Eight times a year a crawler track needs the outer bearing of its drive shaft, which turns at 44°/s in cold, silty sea water at up to 30 MPa and loads the bearing with up to 3.8 kN. Measured outward from the end face of the drive sprocket's 88 mm hub, the shaft's journal is 34.95 mm across and runs out to 49 mm, where a 60 mm disc is screwed to its end; the housing, 88 mm across, has a 55 mm bore from 5.3 to 47 mm. At the hub's other end, 1 mm away from it, ends the 44 mm long flange of the shaft's inner bearing, which is of acetal too. The sprocket sits loose on a square of the shaft, with a shoulder of the shaft at its inner end only. The shaft's own inner end stands 1.5 mm off the bottom of its socket in the actuator. The bearing must also stop the shaft from moving more than about 0.3 mm either way, and keep sprocket and disc off the housing.

No seal would last long in silt, so the bearing runs wet and open. Acetal suits that: it needs no grease, and 3.8 kN on 35 × 46 mm is only 2.4 MPa. The bore is 35.2 mm, which leaves room for a film of water.

One turned piece and a washer do three jobs. The bush's body is pressed into the housing with 0.1 mm of interference, and ends 0.3 mm inside it. A 66 mm flange, 5 mm thick, stands between housing and sprocket. In the 2 mm between housing and disc lies a loose acetal washer, 60 mm across and 1.7 mm thick, with a 36 mm bore. Sprocket and disc therefore meet plastic, each after 0.3 mm, and the metal faces never touch.

Cold and pressure shrink acetal by about 0.5 %. On 55 mm that is 0.3 mm, more than the press fit has. The bush can then slide toward the sprocket. If it reached out to the disc itself, without a washer, the disc would push it along, and the sprocket, loose on the shaft, wouldn't hold it back. At depth such a bush would stop the shaft outward only. Inward the shaft would move 1.5 mm instead of 0.3, until it met the actuator. The inner bearing's flange would come too late: disc, bush and sprocket would close up against it only after 0.3 + 0.3 + 1 mm, and 0.5 mm more for what the acetal shrinks.

The washer leans on the housing instead, however slack the bush is. The disc overlaps the housing by 2.5 mm all round, which is 450 mm², so each kilonewton of thrust presses the washer with only 2.2 MPa. At depth the washer shrinks by 0.01 mm and the bush's flange by 0.03 mm, so the shaft still stops after about 0.3 mm either way. The bush stays in its bore as well: its flange soon meets the sprocket, which rests on the shaft's shoulder, and the disc and washer hold the shaft. The disc's designer is asked to add the washer under the disc; inner bearing, sprocket and shaft stay as they are.

The model, in CadQuery:

```python
"""Outer shaft bush. z = 0 is the flange's face on the housing, 5.3 mm outward from the end face of the sprocket's hub; z points outward, to the disc."""

import cadquery as cq

WET_PLAY = 0.2  # in a water-lubricated bush
PRESS = 0.1  # on a plastic bush; cold and depth slacken it
LEAD_IN = 0.5
TRACK_W = 720
PLATE_T = 12
PLATE_GAP = 146
PLATE_OUT = TRACK_W + PLATE_GAP / 2
SEAT_D = 35
SPROCKET_HUB_L = 60
BUSH_D = 55
BUSH_FLANGE = 66
BUSH_FLANGE_T = 5
END_DISC_T = 6
END_FLOAT = 0.3
WASHER_T = 1.7  # a loose washer between housing and disc, which takes the shaft's inward thrust

SHAFT_END = PLATE_OUT + PLATE_T - END_DISC_T
CARRIER_W = TRACK_W + SPROCKET_HUB_L / 2 + END_FLOAT + BUSH_FLANGE_T
bore = SEAT_D
seat = BUSH_D
length = SHAFT_END - WASHER_T - 2 * END_FLOAT - CARRIER_W  # ends inside the housing, clear of the washer
flange = BUSH_FLANGE
flange_t = BUSH_FLANGE_T

running = bore + WET_PLAY
sleeve = (
    cq.Workplane("XY")
    .circle(flange / 2)
    .extrude(-flange_t)
    .union(cq.Workplane("XY").circle((seat + PRESS) / 2).extrude(length))
    .faces(">Z")
    .workplane()
    .hole(running)
    .faces(">Z")
    .edges()
    .chamfer(LEAD_IN)
    .faces("<Z")
    .edges(cq.selectors.RadiusNthSelector(0))
    .chamfer(LEAD_IN)
)

result = sleeve
```
